The front of a desk companion's case holds a glass face and the display carrier; 10,000 a year, indoors. From the centre of its rear edge (130 x 122 mm, leaning back 2 degrees), the glass, 105 x 88 x 1.1 mm on 0.5 mm tape, has its window's centre 15 mm ahead and 5.5 mm up, which is 0.5 mm above the middle of the glass, and leans back 5.5 degrees, with a foam frame of 90.4 x 62.9 mm behind it, whose 11.4 mm camera ring reaches 41.7 mm above the window's centre; carrier screws of 2 mm come at ±55.5 mm, 25.5 mm up and 14.5 mm down, entering 3 mm ahead; case screws of 2.9 mm come at ±46, ±44 mm, entering 8 mm behind; the rear half's 2.4 mm wall ends in an outer step 1.25 mm thick and 2 mm deep; and the top board, 36 mm wide and 1 mm thick, which carries the button's switch, is slid into the rear half from the front and must be kept in there, its front edge 13 mm behind and its upper face 52.5 mm up. In a fall on the face the carrier presses forward with about 450 N, and a flat floor mustn't touch the glass.

The curved outside, the leaning glass seat and all bosses can be drawn front to back, so white ABS is injection moulded in a plain two-plate mould, with 2.4 mm walls.

- **Glass:** it lies on a 1.5 mm ledge, open in the middle for the foam frame with 0.6 mm of play. A bevel leads down to it from a rim that stands 0.5 mm ahead of the glass and meets the floor first.
- **Carrier:** four bosses, 4.4 mm across at the tip, take the fall in compression: 450/4 N on about 11 mm² is 10 MPa.
- **Seam:** a lip 1 mm thick enters the rear half's step with 0.15 mm of play. Six tabs, 1 mm thick, back the rear walls, which tend to warp inward. Their tips are chamfered 1.5 x 3 mm to lead the halves together. The upper two reach down before the top board's front edge and keep it in, with 0.3 mm of play.
- **Case screws:** 5.8 mm bosses reach back to meet the screws, with gussets toward the corners.

The part in build123d (millimetres):

```python
"""Front shell. It looks toward -y; z = 0 is the table, and the centre of the rear edge lies at y = 0, z = 64 (MID)."""

import functools
import math
from build123d import *

def tan(degrees):
    return math.tan(math.radians(degrees))


BODY_W, BODY_H, BODY_R, BODY_BOW = 130, 122, 30, 0.7
FOOT_H = 3
MID = FOOT_H + BODY_H / 2
REAR, REAR_ROLL = 77, 13
WALL = 2.4
DRAFT, RIB_DRAFT = 1, 0.5
RIB = 1.0
SEAM_LEAN, SEAM_GAP = 2, 0.2
LAND, LIP_PLAY, LIP_DEEP = 1.25, 0.15, 2  # stepped lip
TAB_X, TOP_TAB_X, TAB_Y, TAB_H = 22, 12, 9, 3.5  # six tabs back the rear shell's walls, which warp inward
TAB_PLAY, TAB_LEAD, TAB_LEAD_L = 0.15, 1.5, 3  # their chamfered tips lead the shells together
FACE_Y, FACE_Z, FACE_LEAN = -15, MID + 5.5, 5.5
COVER_W, COVER_H, COVER_R, COVER_BOW, COVER_DROP = 105, 88, 22.5, 1.5, 0.5
COVER_T = 1.1
COVER_GAP = 0.15
BEVEL_W, BEVEL_DEEP, CREST, CREST_W = 2, 1, 0.5, 0.5
WINDOW_W, WINDOW_H, WINDOW_R = 84, 56.5, 4
CAMERA_V, CAMERA_WINDOW = 36, 5
TAPE_T = 0.5
LEDGE_T, LEDGE_PLAY = 1.5, 0.6  # the ledge reaches in to the gasket, and gives the tape 25 cm2
LEDGE = COVER_T + TAPE_T
SEAL_WEB = 3.2
SCREW_D = 2
PILOT = 1.65
BOSS = 4.4
LARGE_SCREW_D = 2.9
LARGE_PILOT = 2.35
LARGE_BOSS = 5.8
WELL_X = 46
WELL_Z = 44
WELL_Y = 8
FRONT_GUSSET_Y = -3
WELLS = [(i * WELL_X, MID + j * WELL_Z) for j in (1, -1) for i in (1, -1)]
CORNERS = [Location(place, turn) for place, turn in zip(WELLS, (45, 135, -45, -135))]  # x points into the shell's corner
EAR_X = 55.5
EAR_Z = 20
EAR_Y = -3
EARS = [(i * EAR_X, FACE_Z + j * EAR_Z) for j in (1, -1) for i in (1, -1)]
BUTTON_Y = 32
TOP_Z = 116.5
TOP_FRONT = -19
END_PLAY = 0.3
UNDER = (Align.CENTER, Align.CENTER, Align.MAX)


def leaning(y, z, lean):
    """A plane that looks forward and leans back."""
    return Plane((0, y, z), x_dir=(1, 0, 0), z_dir=(0, -1, tan(lean)))


def forward(y, z=0):
    return leaning(y, z, 0)


def rearward(y, z=0):
    return Plane((0, y, z), x_dir=(-1, 0, 0), z_dir=(0, 1, 0))


FACE = leaning(FACE_Y, FACE_Z, FACE_LEAN)
SEAM = leaning(0, MID, SEAM_LEAN)
LIP_TIP = SEAM.offset(-SEAM_GAP / 2 - LIP_DEEP)


def bowed(w, h, r, bow):
    """A rectangle with bowed sides and round corners, all arcs tangent."""
    x, y = w / 2 - bow - r, h / 2 - bow - r
    s, t = 2 * math.atan(bow / y), 2 * math.atan(bow / x)
    side, top = (x + r * math.cos(s), y + r * math.sin(s)), (x + r * math.sin(t), y + r * math.cos(t))
    with BuildSketch() as outline:
        with BuildLine():
            for i in (1, -1):
                ThreePointArc((i * side[0], -side[1]), (i * w / 2, 0), (i * side[0], side[1]))
                ThreePointArc((-top[0], i * top[1]), (0, i * h / 2), (top[0], i * top[1]))
                for j in (1, -1):
                    RadiusArc((i * side[0], j * side[1]), (i * top[0], j * top[1]), -i * j * r)
        make_face()
    return outline.sketch


def body_outline(inset):
    return bowed(BODY_W - 2 * inset, BODY_H - 2 * inset, BODY_R - inset, BODY_BOW)


def cover_outline(more):
    return Pos(0, -COVER_DROP) * bowed(COVER_W + 2 * more, COVER_H + 2 * more, COVER_R + more, COVER_BOW)


def cover_loft(*rows):
    """A ruled solid through the cover's outline, grown and sunk by each row."""
    with BuildPart() as solid:
        loft([FACE.offset(-deep) * cover_outline(more) for more, deep in rows], ruled=True)
    return solid.part


def tray_block(u, v, w, h, r, deep, length, slope=2):
    """A block that stands on the leaning face at that depth, but is drawn along y."""
    foot, less = FACE.offset(-deep) * Pos(u, v), abs(length) * tan(slope)
    with BuildPart() as block:
        loft([foot * rounded(w, h, r), Pos(0, length, 0) * foot * rounded(w - 2 * less, h - 2 * less, r - less)], ruled=True)
    return block.part


def rounded(w, h, r):
    with BuildSketch() as outline:
        RectangleRounded(w, h, r)
    return outline.sketch


def post(d, length, slope=RIB_DRAFT):
    """A boss or pin, d across at its tip on z = 0, that widens down to its root."""
    with BuildPart() as cone:
        Cone(d / 2 + length * tan(slope), d / 2, length, align=UNDER)
    return cone.part


def pilot(deep, d=PILOT, screw=SCREW_D):
    """The drafted hole of a boss, down from z = 0, with its lead-in."""
    with BuildPart() as hole:
        Cone(d / 2 - deep * tan(RIB_DRAFT), d / 2, deep, align=UNDER)
        Cone(d / 2 - 0.1, screw / 2 + 0.1, 0.2 * screw, align=UNDER)
    return hole.part


def lead_in(wide, long, across):
    """The wedge that chamfers a rib's tip on z = 0, on its side x = 0; the rib lies toward -x and -z."""
    with BuildPart() as wedge:
        with BuildSketch(Plane.XZ):
            Polygon((-wide, 0), (wide, -2 * long), (wide, 0), align=None)
        extrude(amount=across / 2, both=True)
    return wedge.part


@functools.cache
def rear_body(inset):
    """The rear shell's skin, or a body that much inside it."""
    with BuildPart() as body:
        extrude(forward(-5, MID) * body_outline(inset), amount=-(REAR + 5 - inset))
        draft(body.faces().filter_by(GeomType.CYLINDER), Plane.XZ, -DRAFT)
        fillet(body.faces().sort_by(Axis.Y)[-1].edges(), REAR_ROLL - inset)
    return body.part


@functools.cache
def front_body(inset, past=0):
    """The front shell's skin, a quarter ellipse from the seam to the crest, or a body that much inside it and past the seam."""
    more, first, last = BEVEL_W + CREST_W, math.radians(2.5), math.radians(87)
    crest = FACE.from_local_coords((0, -COVER_DROP, CREST - inset))
    at_seam = (BODY_W - 2 * inset, BODY_H - 2 * inset, BODY_R - inset, BODY_BOW, MID)
    at_crest = (COVER_W + 2 * more, COVER_H + 2 * more, COVER_R + more, COVER_BOW, crest.Z)
    sections = [leaning(past, MID, SEAM_LEAN) * body_outline(inset - past * tan(2 * DRAFT))] if past else []
    for k in range(11):
        turn = first + (last - first) * k / 10
        inward = (math.cos(first) - math.cos(turn)) / (math.cos(first) - math.cos(last))
        ahead = (math.sin(turn) - math.sin(first)) / (math.sin(last) - math.sin(first))
        *size, z = (a + (b - a) * inward for a, b in zip(at_seam, at_crest))
        y = -SEAM_GAP / 2 + (crest.Y + SEAM_GAP / 2) * ahead
        sections.append(leaning(y, z, SEAM_LEAN + (FACE_LEAN - SEAM_LEAN) * ahead) * bowed(*size))
    with BuildPart() as body:
        loft(sections)
    return body.part


def cover_pocket():
    """The bevel, and the seat that takes tape and glass."""
    return cover_loft((2 * BEVEL_W - 0.3, -CREST - BEVEL_DEEP), (0.3, BEVEL_DEEP - CREST), (COVER_GAP, LEDGE))


def tab_tips():
    """The outer corner of each tab's tip, with x toward the wall, and the tab's height. The upper two also keep the top board in."""
    def inside(half, span, off, y):
        return half - WALL - TAB_PLAY - y * tan(DRAFT) - BODY_BOW * (off / (span - BODY_R)) ** 2

    top_y = BUTTON_Y + TOP_FRONT - END_PLAY
    side, low, high = inside(BODY_W / 2, BODY_H / 2, 0, TAB_Y), inside(BODY_H / 2, BODY_W / 2, TAB_X, TAB_Y), inside(BODY_H / 2, BODY_W / 2, TOP_TAB_X, top_y)
    return [(rearward(y, MID).location * Location(place, turn), height) for i in (1, -1) for y, place, turn, height in (
        (TAB_Y, (i * side, 0), 90 - 90 * i, TAB_H), (TAB_Y, (i * TAB_X, -low), -90, TAB_H), (top_y, (i * TOP_TAB_X, high), 90, MID + high - TOP_Z + TAB_H))]


def front_fittings():
    """Bosses, gussets and tabs inside the front shell."""
    with BuildPart() as room:
        add(front_body(LAND + 0.6, LIP_DEEP + 0.6))
        split(bisect_by=LIP_TIP.offset(0.3))
        add(rear_body(WALL + TAB_PLAY))
    with BuildPart() as fittings:
        with Locations(*[rearward(WELL_Y).location * corner for corner in CORNERS]):
            add(post(LARGE_BOSS, WELL_Y + 25))
        with BuildSketch(forward(FRONT_GUSSET_Y)):
            with Locations(*CORNERS):
                Rectangle(12, RIB, align=(Align.MIN, Align.CENTER))
        extrude(amount=20, taper=-RIB_DRAFT)
        with Locations(*[rearward(EAR_Y).location * Pos(*place) for place in EARS]):
            add(post(BOSS, 16))
        for tip, height in tab_tips():
            with BuildSketch(Plane(tip)):
                with Locations((WALL, 0)):
                    Rectangle(height + WALL, RIB, align=(Align.MAX, Align.CENTER))
            extrude(amount=-30, taper=-RIB_DRAFT)
        add(room.part, mode=Mode.INTERSECT)
        with Locations(*[tip for tip, _ in tab_tips()]):
            add(lead_in(TAB_LEAD, TAB_LEAD_L, 2 * RIB), mode=Mode.SUBTRACT)
    return fittings.part


@functools.cache
def make_front_shell():
    tip, rim = SEAM_GAP / 2 + LIP_DEEP, SEAL_WEB + LEDGE_PLAY
    with BuildPart() as lip:
        loft([leaning(y, MID, SEAM_LEAN) * body_outline(LAND + LIP_PLAY + y * tan(2 * DRAFT) + lead) for y, lead in ((-0.5, 0), (tip - 0.6, 0), (tip, 0.25))], ruled=True)
    with BuildPart() as shell:
        add(front_body(0))
        add(cover_pocket(), mode=Mode.SUBTRACT)
        crest = shell.faces().filter_by(GeomType.PLANE).sort_by(Axis(FACE.origin, FACE.z_dir))[-1]
        fillet(crest.inner_wires()[0].edges(), 1.5)
        add(lip.part)
        add(front_body(WALL, LIP_DEEP + 0.6), mode=Mode.SUBTRACT)
        add(cover_loft((2.1, LEDGE), (1.2, LEDGE + LEDGE_T)))
        add(front_fittings())
        for v, w, h, r in ((0, WINDOW_W, WINDOW_H, WINDOW_R), (CAMERA_V - 2, CAMERA_WINDOW, CAMERA_WINDOW + 4, 1)):
            add(tray_block(0, v, w + 2 * rim, h + 2 * rim, r + rim, LEDGE + LEDGE_T + 0.2, -LEDGE_T - 0.5), mode=Mode.SUBTRACT)
        for x, z in WELLS:
            with Locations(rearward(WELL_Y).location * Pos(x, z)):
                add(pilot(WELL_Y + (9.6 if z > MID else 15.5), LARGE_PILOT, LARGE_SCREW_D), mode=Mode.SUBTRACT)
        for x, z in EARS:
            with Locations(rearward(EAR_Y).location * Pos(x, z)):
                add(pilot(7.5 if z > FACE_Z else 11.3), mode=Mode.SUBTRACT)
    return shell.part


result = make_front_shell()
```
